This part joins a servo's output to the next link of a ladder-climbing snake robot. Origin: centre of the joint; z is the joint axis, x runs to the tail.
- Servo: two 20.5 mm discs, 38 mm over both, the output's face at z = 19.2; the idler one floats 0.7 mm outward. M2 threads, eight on a 16 mm circle. The output has a pilot 8 mm across and 1.8 mm high, and may be machined with this part.
- Wires, 5 × 2.6 mm, leave the idler on the axis and turn toward +x.
- Next link: face at x = 31; M2.5 threads at y ±6, z ±11.5; 8 mm pilot; 2.5 mm pins at z ±11.5.
- Toothed covers at y ±13 have pockets 3.4 × 2.3 mm, 3.3 mm deep, at x = 30, z ±11.5.
- Outer covers need M2 threads at x = 15, y ±8.
- The servo's shell sweeps a ball of 28 mm radius between z ±18.5. Stay within 26 mm of the body line.
- Loads: 3.3 N m drive, 5 N m body twist, 400 N straight pull.
- 72 a year.

The part must hold both discs and still go on from one side, so it is a U of 2 mm 5052-H32 sheet, laser cut and bent twice. Inside it measures 38.4 mm, and the idler's float fills the rest. Open slots 8.2 mm wide slide over pilot and wires; a bevel inside the tips leads them on.

Two 2 mm dowel holes in the driven arm take 3.3 N m / 16 mm = 206 N each. Two more in the base fit the next link's pins.

The straight pull bends the base: 200 N an arm × 8.7 mm, on the 16 mm of sheet left at the base's windows (10.7 mm³), gives 163 MPa. 5052-H32 yields near 190, so little is left for an uneven pull. The 5 N m twist gives an estimated 160 MPa; both are to be tested.

Square tabs on the base fit the toothed covers' pockets. Beyond the axis the slot runs on 6.4 mm wide, so that the wires don't bend over a cut edge. Eight 5 mm windows save weight.

The part in CadQuery (millimetres):

```python
"""U-bracket. Spans output and idler. Its arms take the X430 discs, M2 on a 16 mm circle, and go over their 38 mm with 0.4 to spare."""

import math
import cadquery as cq

BODY_R = 28
M2 = 2
M2_CLEAR = 2.2
M25_CLEAR = 2.7
DISC_PCD = 16
DISC_SPAN = 38
IDLER_IN = 0.4
DISC_Z = (DISC_SPAN + IDLER_IN) / 2
PILOT_D = 8
DISC_HOLES = [(DISC_PCD / 2 * math.cos(a), DISC_PCD / 2 * math.sin(a)) for a in (math.radians(22.5 + 45 * i) for i in range(8))]
ARM_HOLES = [p for p in DISC_HOLES if abs(p[1]) > abs(p[0])]
SHEET, BEND_R = 2, 2
ARM_W, BASE_X, FORK_ROUND = 26, 29, 1.5
ARM_Z = DISC_Z + SHEET
ARM_LEAD, ARM_LEAD_ANGLE = 0.8, 20  # bevel inside the tips
FORK_W = PILOT_D + 0.2  # open slot: it slides onto the output's pilot, and over the wires
RELIEF_W, RELIEF_X = 6.4, 4.2  # it runs on a little narrower, so that the wires don't bend over a cut edge
BASE_HOLES = (12, 23)  # across and along the joint's axis
TAB, TAB_Z, TAB_ROUND = 3, 11.5, 0.8  # square tabs that locate the toothed covers
SHEET_WINDOW_D = 5
ARM_WINDOW = (20.4, 7)
BASE_WINDOWS = (16, 12)
DISC_DOWEL_D = 2
BASE_DOWEL_D = 2.5
DOWEL_PLAY = 0.03
DOWEL_LEAD = 0.3
DISC_DOWELS, BASE_DOWEL_Z = [(0, DISC_PCD / 2), (0, -DISC_PCD / 2)], BASE_HOLES[1] / 2
EAR_SCREW_X = 15
EAR_SCREW_Y = 8
SIDES = (1, -1)


def across_x(x):
    """A workplane square to the body line: its x and y are the frame's y and z."""
    return cq.Workplane("YZ", origin=(x, 0, 0))


def sheet_loop(grow):
    """A rounded block as wide as the arms, grown from the inside of the bent sheet."""
    return (
        cq.Workplane("XY")
        .box(2 * (BASE_X + grow), ARM_W, 2 * (DISC_Z + grow))
        .edges("|Y")
        .fillet(BEND_R + grow)
    )


plan = (
    cq.Workplane("XY", origin=(0, 0, -BODY_R))
    .pushPoints([(BASE_X, 0)])
    .slot2D(2 * BASE_X + ARM_W, ARM_W)
    .extrude(2 * BODY_R)
    .pushPoints([(-ARM_W, 0)])
    .slot2D(2 * ARM_W + FORK_W, FORK_W)
    .cutBlind(2 * BODY_R)
    .edges("|Z")
    .edges("<X")
    .fillet(FORK_ROUND)
    .pushPoints([(0, 0)])
    .slot2D(2 * RELIEF_X + RELIEF_W, RELIEF_W)
    .cutBlind(2 * BODY_R)
    .pushPoints(ARM_HOLES)
    .circle(M2_CLEAR / 2)
    .cutBlind(2 * BODY_R)
    .pushPoints([(EAR_SCREW_X, s * EAR_SCREW_Y) for s in SIDES])  # tapped M2
    .circle(M2 / 2)
    .cutBlind(2 * BODY_R)
    .pushPoints([(ARM_WINDOW[0], s * ARM_WINDOW[1]) for s in SIDES])
    .circle(SHEET_WINDOW_D / 2)
    .cutBlind(2 * BODY_R)
)

tabs = (
    across_x(BASE_X)
    .pushPoints([(0, s * TAB_Z) for s in SIDES])
    .rect(ARM_W + 2 * TAB, TAB)
    .extrude(SHEET)
    .edges("|X")
    .fillet(TAB_ROUND)
)

# lead-in
run = ARM_LEAD / math.tan(math.radians(ARM_LEAD_ANGLE))
tip = -ARM_W / 2
lead_in = (
    cq.Workplane("XZ", origin=(0, ARM_W / 2, 0))
    .polyline([(tip, -DISC_Z - ARM_LEAD), (tip + run, -DISC_Z), (tip + run, DISC_Z), (tip, DISC_Z + ARM_LEAD)])
    .close()
    .extrude(ARM_W)
)

bracket = (
    sheet_loop(SHEET)
    .cut(sheet_loop(0))
    .intersect(plan)
    .union(tabs)
    .copyWorkplane(across_x(BASE_X))
    .circle(FORK_W / 2)
    .rarray(*BASE_HOLES, 2, 2)
    .circle(M25_CLEAR / 2)
    .rarray(*BASE_WINDOWS, 2, 2)
    .circle(SHEET_WINDOW_D / 2)
    .cutBlind(SHEET)
    .copyWorkplane(cq.Workplane("XY", origin=(0, 0, ARM_Z)))
    .pushPoints(DISC_DOWELS)  # reamed, in the driven arm only
    .cskHole(DISC_DOWEL_D + DOWEL_PLAY, DISC_DOWEL_D + 2 * DOWEL_LEAD, 90, depth=SHEET)
    .copyWorkplane(across_x(BASE_X + SHEET))
    .pushPoints([(0, s * BASE_DOWEL_Z) for s in SIDES])  # reamed
    .cskHole(BASE_DOWEL_D + DOWEL_PLAY, BASE_DOWEL_D + 2 * DOWEL_LEAD, 90, depth=SHEET)
    .cut(lead_in)
)

result = bracket
```
